Four upright rods hang two vacuum grippers below a palletizer's head. Each rod passes down through a holder with a 20 mm bore, 70 mm long, and a bolt from the side clamps it there. The grippers' mounting plates must lie 198 mm below the holder's top face. Each plate is 10 mm thick and held from below by an M10 x 25 countersunk screw. Grippers and load weigh 47 kg; allow for two rods carrying it all. A load must not fall if a clamp works loose. Sideways, a rod sees 20 N at the carton's middle, about 350 mm below the holder. The hall is dry and the cartons hold food. Forty palletizers are built a year, which makes 160 rods.

A loose clamp must not drop the load, so the rod has a head: a collar 28 mm across and 12 high that rests on the holder's top face. The clamp then only stops the rod from turning, rattling and rising when the grippers land.

Below the collar the rod is 19.96 mm across, which slides into the 20 mm bore by hand, and 198 mm long, so it sets the gripper's height without measuring. An M10 thread, 18 mm deep, takes the 15 mm of screw that comes through the plate.

It is turned from 304 stainless steel, since paint would wear off in the bore and flake above food cartons.

Strength is ample. Two rods share 461 N, less than 1 MPa each. Sideways, 20 N x 350 mm = 7 N m gives 9 MPa.

CAD program (CadQuery, mm):

```python
"""Gripper rod."""

import cadquery as cq

HEAD_ROD = (20, 198)
HEAD_COLLAR = (28, 12)
THREAD_PITCH = {3: 0.5, 4: 0.7, 5: 0.8, 6: 1, 8: 1.25, 10: 1.5, 12: 1.75, 16: 2}


def tap(body, face, m, depth):
    """A blind thread, with its core hole three pitches deeper."""
    core = round(m - THREAD_PITCH[m] + 0.01, 1)
    return (
        body.faces(face)
        .workplane(origin=(0, 0, 0))
        .cboreHole(core, m, depth, depth + 3 * THREAD_PITCH[m])
    )


collar = cq.Workplane("XY").circle(HEAD_COLLAR[0] / 2).extrude(HEAD_COLLAR[1]).faces("<Z or >Z").chamfer(1)

rod = (
    cq.Workplane("XY")
    .circle((HEAD_ROD[0] - 0.04) / 2)
    .extrude(-HEAD_ROD[1])
    .faces("<Z")
    .chamfer(1)
    .union(collar)
)
rod = tap(rod, "<Z", 10, 18)

result = rod
```
